This is the front half of a classroom robot's head. It gives the robot its expression and holds three lamps, two as eyes and one as mouth. Datum: neck axis at half the head's height; x sideways, y rearward, z up; mm.

- Neck bracket: its yoke's front face lies at y -12, with 2.3 holes at x ±12, z -22.5. The yoke is 3 thick; screws 2 x 8 come from behind.
- Rear half of the head: meets this part at y -12, with screws at x ±48, z 0, under whose heads 3 mm is clamped. Its lip, 111.2 x 62.2 outside with 17.1 corners, enters 3 deep.
- Lamps: 5 mm, in snap-in clips for a 6.3 hole and a 2 mm wall.
- The chest's top is at z -43. Raised arms pass at x ±62. The head turns on the neck, and the controller takes an arm over 85° from hanging only while the head isn't turned toward that arm.
- A pupil may push the face with 10 N. Weight here tips the robot forward.
- 100 a year.

Light weight and a soft, readable face point to a thin rounded shell. It is 116 x 67, inside the arms while it faces ahead and above the chest, with edges of 19.5 radius and walls of 2 mm. As the head turns, its front corners sweep a radius of 77, past the arms' 62, so there only the controller's rule keeps raised arms clear.

Dished eye recesses, 24 square and 3 deep, are joined by a shallow groove, and a mouth recess is 4 deep. The inner wall follows the recesses, so the lamp clips find a wall thin enough to snap behind.

Four bosses, 6.5 across and 10 long, end on the plane y -12. Two meet the yoke and two the rear half. Webs tie them to the walls and stop short of the lip. The pilots are 7 deep, for the 5 mm of screw that enters.

PLA is printed on the open rim with the face up, so the supports stand inside, out of sight. The lamp holes print slightly small and are drilled to 6.3.

The part in FreeCAD (millimetres):

```python
"""Face shell."""

import math

import FreeCAD as App
import Part
from FreeCAD import Vector

LEFT, RIGHT = 1, -1
SIDES = (LEFT, RIGHT)
WALL = 2  # thickness of the shell
BOSS_D = 6.5
HEAD_W, HEAD_H, HEAD_R = 116, 67, 19.5
HEAD_D = 67
FACE = -62
SEAM = -12
EYE_X, EYE_Z, EYE_W, EYE_R, EYE_DEPTH = 22, 0.5, 24, 3.5, 3
BRIDGE_W, BRIDGE_DEPTH = 5.5, 2
MOUTH_W, MOUTH_H, MOUTH_Z, MOUTH_R, MOUTH_DEPTH, MOUTH_LAMP_Z = 19, 11, -19.5, 2.5, 4, -19
EYE_SLOPE, MOUTH_SLOPE, RECESS_BLEND = 28, 10, 0.8
LIP_L = 3
LIP_GAP = 0.4
HEAD_BOSS_L = 10
COVER_SCREW_X = 48
LAMPS = [(-EYE_X, EYE_DEPTH, EYE_Z), (EYE_X, EYE_DEPTH, EYE_Z), (0, MOUTH_DEPTH, MOUTH_LAMP_Z)]
YOKE_X = 12
YOKE_Z = -22.5
PILOT_D = 1.6
LONG = 8
HOLDER_HOLE = 6.3


def between(u0, u1, v0, v1, y0, y1):
    """A block by its edges: u along x, v along z."""
    return Part.makeBox(abs(u1 - u0), abs(y1 - y0), abs(v1 - v0), Vector(min(u0, u1), min(y0, y1), min(v0, v1)))


def rounded(width, height, radius, y, z=0):
    """The outline of a rounded rectangle across the robot at y, about x = 0."""
    u, v = width / 2 - radius, height / 2 - radius
    edges = []
    corners = [(u, v, 0), (-u, v, 90), (-u, -v, 180), (u, -v, 270)]
    for i, (cx, cz, start) in enumerate(corners):
        a, b, c = [
            Vector(cx + radius * math.cos(math.radians(t)), y, z + cz + radius * math.sin(math.radians(t)))
            for t in (start, start + 45, start + 90)
        ]
        nx, nz, turn = corners[(i + 1) % 4]
        d = Vector(nx + radius * math.cos(math.radians(turn)), y, z + nz + radius * math.sin(math.radians(turn)))
        edges += [Part.Arc(a, b, c).toShape(), Part.LineSegment(c, d).toShape()]
    return Part.Wire(edges)


def skull(inset):
    w, d, h = HEAD_W - 2 * inset, HEAD_D - 2 * inset, HEAD_H - 2 * inset
    body = Part.makeBox(w, d, h, Vector(-w / 2, FACE + inset, -h / 2))
    return body.makeFillet(HEAD_R - inset, body.Edges)


def recess(width, height, radius, depth, slope, blend):
    """A dished recess in the face, about x = z = 0, standing 1 mm proud of it."""
    flare = math.tan(math.radians(slope))
    inset = depth * flare
    rim = rounded(width + 2 * flare, height + 2 * flare, radius + flare, FACE - 1)
    floor = rounded(width - 2 * inset, height - 2 * inset, radius - inset, FACE + depth)
    dish = Part.makeLoft([rim, floor], True, True)
    return dish.makeFillet(blend, [e for e in dish.Edges if e.CenterOfMass.y > FACE + depth - 0.01])


def on_mouth_rim(point):
    """Whether a point lies on the outside of the head, within the bounds of the mouth."""
    if abs(point.X) > MOUTH_W / 2 + 0.1 or abs(point.Z - MOUTH_Z) > MOUTH_H / 2 + 0.1:
        return False
    drop = min(0, point.Z + HEAD_H / 2 - HEAD_R)  # below the flat of the face
    return abs(math.hypot(point.Y - FACE - HEAD_R, drop) - HEAD_R) < 0.01


eye = recess(EYE_W, EYE_W, EYE_R, EYE_DEPTH, EYE_SLOPE, 2 * RECESS_BLEND)
mouth = recess(MOUTH_W, MOUTH_H, MOUTH_R, MOUTH_DEPTH, MOUTH_SLOPE, RECESS_BLEND)
screws = [(s * x, z) for s in SIDES for x, z in ((YOKE_X, YOKE_Z), (COVER_SCREW_X, 0))]

room = skull(WALL)
# the wall follows the recesses
outline = rounded(2 * EYE_X + EYE_W + WALL, EYE_W + WALL, EYE_R, FACE, EYE_Z)
room = room.cut(Part.Face(outline).extrude(Vector(0, EYE_DEPTH + WALL, 0)))
outline = rounded(MOUTH_W + 2 * WALL, MOUTH_H + 2 * WALL, MOUTH_R + WALL, FACE, MOUTH_Z)
room = room.cut(Part.Face(outline).extrude(Vector(0, MOUTH_DEPTH + WALL, 0)))
for x, z in screws:  # bosses
    room = room.cut(Part.makeCylinder(BOSS_D / 2, HEAD_BOSS_L, Vector(x, SEAM, z), Vector(0, -1, 0)))
web = (SEAM - HEAD_BOSS_L, SEAM - LIP_L - LIP_GAP)
for s in SIDES:  # webs from the walls to the bosses, clear of the lip
    room = room.cut(between(s * COVER_SCREW_X, s * HEAD_W / 2, -WALL, WALL, *web))
    room = room.cut(between(s * YOKE_X - WALL, s * YOKE_X + WALL, -HEAD_H / 2, YOKE_Z, *web))
room = room.removeSplitter()

face = skull(0)
for s in SIDES:
    face = face.cut(eye.translated(Vector(s * EYE_X, 0, EYE_Z)))
# groove from eye to eye, its walls sloped like theirs
top = BRIDGE_W / 2
bottom = top - BRIDGE_DEPTH * math.tan(math.radians(EYE_SLOPE))
groove = Part.makePolygon([
    Vector(-EYE_X, FACE, EYE_Z - top),
    Vector(-EYE_X, FACE, EYE_Z + top),
    Vector(-EYE_X, FACE + BRIDGE_DEPTH, EYE_Z + bottom),
    Vector(-EYE_X, FACE + BRIDGE_DEPTH, EYE_Z - bottom),
    Vector(-EYE_X, FACE, EYE_Z - top),
])
face = face.cut(Part.Face(groove).extrude(Vector(2 * EYE_X, 0, 0)))
front = min((f for f in face.Faces if isinstance(f.Surface, Part.Plane)), key=lambda f: f.CenterOfMass.y)
rims = [e for w in front.Wires if not w.isSame(front.OuterWire) for e in w.Edges]
face = face.makeFillet(RECESS_BLEND, rims)

for shift in (0, 0.002, 0.005, 0.01, 0.015, -0.002, -0.005, -0.01):
    opened = face.cut(mouth.translated(Vector(0, 0, MOUTH_Z + shift)))
    rim = [e for e in opened.Edges if all(on_mouth_rim(v) for v in e.Vertexes)]
    try:
        blended = opened.makeFillet(RECESS_BLEND, rim)
    except Part.OCCError:
        continue
    if blended.isValid():
        break
face = blended

face = face.cut(room)
face = face.cut(Part.makeBox(2 * HEAD_W, HEAD_D, 2 * HEAD_H, Vector(-HEAD_W, SEAM, -HEAD_H)))
for x, depth, z in LAMPS:
    face = face.cut(Part.makeCylinder(HOLDER_HOLE / 2, 2 * WALL, Vector(x, FACE + depth, z), Vector(0, 1, 0)))
for x, z in screws:
    face = face.cut(Part.makeCylinder(PILOT_D / 2, LONG - 1, Vector(x, SEAM, z), Vector(0, -1, 0)))

result = face
Part.show(result)
```
